Under a cleaning robot, a brush roller turns in a floating housing. This part closes the housing from below, keeps cords and rugs out, and comes off by hand to free the roller.

Datum: the roller's axis, 20 mm above the floor, and the housing's middle.
- The housing's flat underside is 9 mm above the floor, 178 mm wide, from 23.5 mm ahead to 42.7 mm behind the axis.
- Its front wall has two windows, 9 × 3 mm, 62 mm to each side, centred 12.5 mm above the floor. Behind are two slots 22 mm wide, 41.5 mm to each side; their rear edges lie 41.2 mm behind the axis.
- The chamber's back wall is 21.5 mm behind the axis, but only from 66 to 87 mm to each side; between, an air funnel opens it to 24 mm.
- The bristles sweep a radius of 20 mm. The roller's blades are notched 38 mm to each side.
- The roller's right bearing block, 84 mm out, must be held up at 9 mm.
- A rubber scraper, 159.6 × 7.5 mm, is fixed behind the opening.
- Drag is up to 30 N rearward.
- 100,000 a year.

The guard must hold against drag, yet open without tools. Two hooks enter the front windows, and two sprung loops catch the slots' rear edges by 0.6 mm. Neither should take the 30 N, so two stops, 9 mm wide and 2.2 mm thick, bear on the chamber's back wall. Each sees 15 N on a lever of about 4 mm, or some 8 MPa.

PC-ABS is tough enough for the loops' 1.2 mm legs, and injection moulding forms them with the 1.8 mm skin. Slides form the front hooks; the core rises into the loops, whose sides lean 3.5 degrees for it.

The opening is 160 × 31 mm. Two ribs, 2.6 mm wide, cross it at the blades' notches and keep rugs out. The skin is 4 mm off the floor and curves up in front; its ends stand 0.4 mm lower, to slide on carpet. A post holds up the bearing block, and a seat 0.6 mm deep takes the scraper.

CAD program (build123d, mm):

```python
"""Roller guard, as it sits in the robot. z = 0 is the floor, forward is -y and the robot's left is +x.
The brief's datum lies at x = -7.5 (the housing's middle), y = 18, z = 20 (the roller's axis)."""

import math
from build123d import *

DRAFT = 0.6
SHUT_OFF = 3.5  # lean of the edges along which the halves of a mould shut on each other
SIDES = (1, -1)
ROLLER_X = -7.5
ROLLER_Y = 18
CHAMBER_R = 21.5
GUARD_HALF, GUARD_FRONT, GUARD_REAR, GUARD_Z, BASE_Z = 89, -5.5, 60.7, 4, 9
MOUTH_HALF, MOUTH_FRONT, MOUTH_REAR, CROSS_RIB_X, LATCH_X = 80, 2.5, 33.5, 38, 41.5


def polar(radius, angle, centre=(0, 0)):
    return centre[0] + radius * math.cos(math.radians(angle)), centre[1] + radius * math.sin(math.radians(angle))


def facing_up(wire):
    face = Face(wire)
    return face if face.normal_at().Z > 0 else -face


def outline(*corners):
    """A polygon; a third number rounds that corner."""
    wire = Wire.make_polygon([c[:2] for c in corners])
    face = facing_up(wire)
    for x, y, *radius in corners:
        if radius and radius[0] > 0:
            face = face.fillet_2d(radius[0], [face.vertices().sort_by_distance((x, y, 0))[0]])
    return face


def rect(x0, x1, y0, y1, r=0):
    return outline((x0, y0, r), (x1, y0, r), (x1, y1, r), (x0, y1, r))


def centred(x, y, length, width, r=0):
    return rect(x - length / 2, x + length / 2, y - width / 2, y + width / 2, r)


def prism(sketch, z0, z1, draft=None, on=Plane.XY):
    """The sketch extruded from z0 to z1. It narrows on its way by the draft (widens, if negative); up to 3 mm it needs none."""
    draft = (DRAFT if abs(z1 - z0) > 3 else 0) if draft is None else draft
    solids = []
    for face in [f for s in (sketch if isinstance(sketch, list) else [sketch]) for f in s.faces()]:
        solid = Solid.extrude(face.moved(Pos(0, 0, z0)), (0, 0, z1 - z0))
        if draft:
            walls = [f for f in solid.faces() if abs(f.normal_at().Z) < 0.5]
            solid = solid.draft(walls, Plane((0, 0, z0), z_dir=(0, 0, z1 - z0)), draft)
        solids.append(solid.moved(on.location))
    return solids


def pad(*args, **kwargs):
    add(prism(*args, **kwargs))


def pocket(*args, **kwargs):
    add(prism(*args, **kwargs), mode=Mode.SUBTRACT)


def trim(*args, **kwargs):
    add(prism(*args, **kwargs), mode=Mode.INTERSECT)


ACROSS = Plane.YZ  # sketches in (y, z), extruded along x


def upright(side_view, x0, x1, foot, top, draft=DRAFT):
    """A rib between x0 and x1, drafted, with the given side view."""
    return prism(side_view, x0 - 1, x1 + 1, 0, ACROSS)[0] & prism(rect(x0, x1, -200, 200), top + 0.01, foot - 0.01, -draft)[0]


HOUSING_LEFT, HOUSING_RIGHT = ROLLER_X + GUARD_HALF, ROLLER_X - GUARD_HALF
HOOK_X = 62
LATCH_Y = 59.2
HOOK_TIP, HOOK_Z, GUARD_STOP_X = GUARD_FRONT - 0.5, BASE_Z + 2.35, 80


def guard_plan(grow=0):
    return rect(HOUSING_RIGHT - grow, HOUSING_LEFT + grow, GUARD_FRONT - grow, GUARD_REAR + grow, 5.2 + grow)


def latch_window(x):
    return rect(x - 14, x + 14, 53.2, GUARD_REAR + 2, 1)


def guard_latch(side_view, x):
    """Its sides lean, for the steel that rises into its loop."""
    return upright(side_view, x - 9.6, x + 9.6, 6, 20.2, SHUT_OFF)


skin = lambda w: outline((GUARD_FRONT - 1, GUARD_Z + 3 + w), (MOUTH_FRONT - 1.5, GUARD_Z + w, 8), (44, GUARD_Z + w, 30), (GUARD_REAR + 1, GUARD_Z + 3.2 + w), (GUARD_REAR + 1, 12), (GUARD_FRONT - 1, 12))
with BuildPart() as guard:
    pad(guard_plan(), BASE_Z, 2)
    trim(skin(0), -110, 100, 0, ACROSS)
    add([land & prism(skin(-0.4), -110, 100, 0, ACROSS)[0] for land in prism(guard_plan(-0.5) & (rect(-200, 200, 0.5, 70) - centred(ROLLER_X, 35, 2 * MOUTH_HALF + 1, 80)), BASE_Z, 2)])  # the ends stand 0.4 lower, to slide on carpet
    add(prism(guard_plan(-2), BASE_Z + 0.1, 2)[0] & prism(skin(1.8), -110, 100, 0, ACROSS)[0], mode=Mode.SUBTRACT)
    pad(centred(HOUSING_RIGHT + 5, ROLLER_Y, 7, 2), GUARD_Z + 1, BASE_Z)  # bears the roller's idle end
    pocket(rect(ROLLER_X - MOUTH_HALF, ROLLER_X + MOUTH_HALF, MOUTH_FRONT, MOUTH_REAR, 0.8), GUARD_Z - 1, GUARD_Z + 2.2, 0)
    pad([centred(ROLLER_X + s * CROSS_RIB_X, ROLLER_Y, 2.6, MOUTH_REAR - MOUTH_FRONT + 2) for s in SIDES], GUARD_Z - 0.5, GUARD_Z + 2)
    pocket(rect(ROLLER_X - MOUTH_HALF, ROLLER_X + MOUTH_HALF, MOUTH_REAR - 0.1, MOUTH_REAR + 7.7), GUARD_Z - 1, GUARD_Z + 0.6)  # seat of the scraper
    for s in SIDES:
        x = ROLLER_X + s * LATCH_X
        pocket(latch_window(x), BASE_Z + 0.1, 2, -DRAFT)
        spring = outline((52, 6.2), (53.2, 6.2), (53.6, 19, 1.6), (57.4, 19, 1.6), (57.7, 6), (58.9, 6), (59, BASE_Z + 2.1), (LATCH_Y + 0.6, BASE_Z + 2.1), (58.8, BASE_Z + 5.5), (58.6, 20.2, 2.8), (52.4, 20.2, 2.8))
        add(guard_latch(spring, x))
        x = ROLLER_X + s * HOOK_X
        hook = outline((-3.6, 6.5), (-2, 6.5), (-2.1, BASE_Z + 4.8), (-4, BASE_Z + 4.8), (HOOK_TIP, HOOK_Z + 1), (HOOK_TIP, HOOK_Z), (-3.4, HOOK_Z), (-3.4, BASE_Z), (-3.6, BASE_Z))
        add(upright(hook, x - 4, x + 4, 6.5, BASE_Z + 4.8))
        x, y = ROLLER_X + s * GUARD_STOP_X, ROLLER_Y + CHAMBER_R - 0.1
        stop = outline((y - 2.2, GUARD_Z + 1), (y + 0.05, GUARD_Z + 1), (y, BASE_Z + 2), (y - 0.7, BASE_Z + 3.2), (y - 2, BASE_Z + 3.2))  # bears on the chamber's back, so that drag can't draw the hooks
        add(upright(stop, x - 4.5, x + 4.5, GUARD_Z + 1, BASE_Z + 3.2))
        pocket(outline(*[polar(3, 30 + 120 * k + 60 * 4, (ROLLER_X + s * 60, 56)) for k in range(3)]), 3, GUARD_Z + 2.5, 0)  # arrow beside the latch, pointing forward

result = guard.part
```
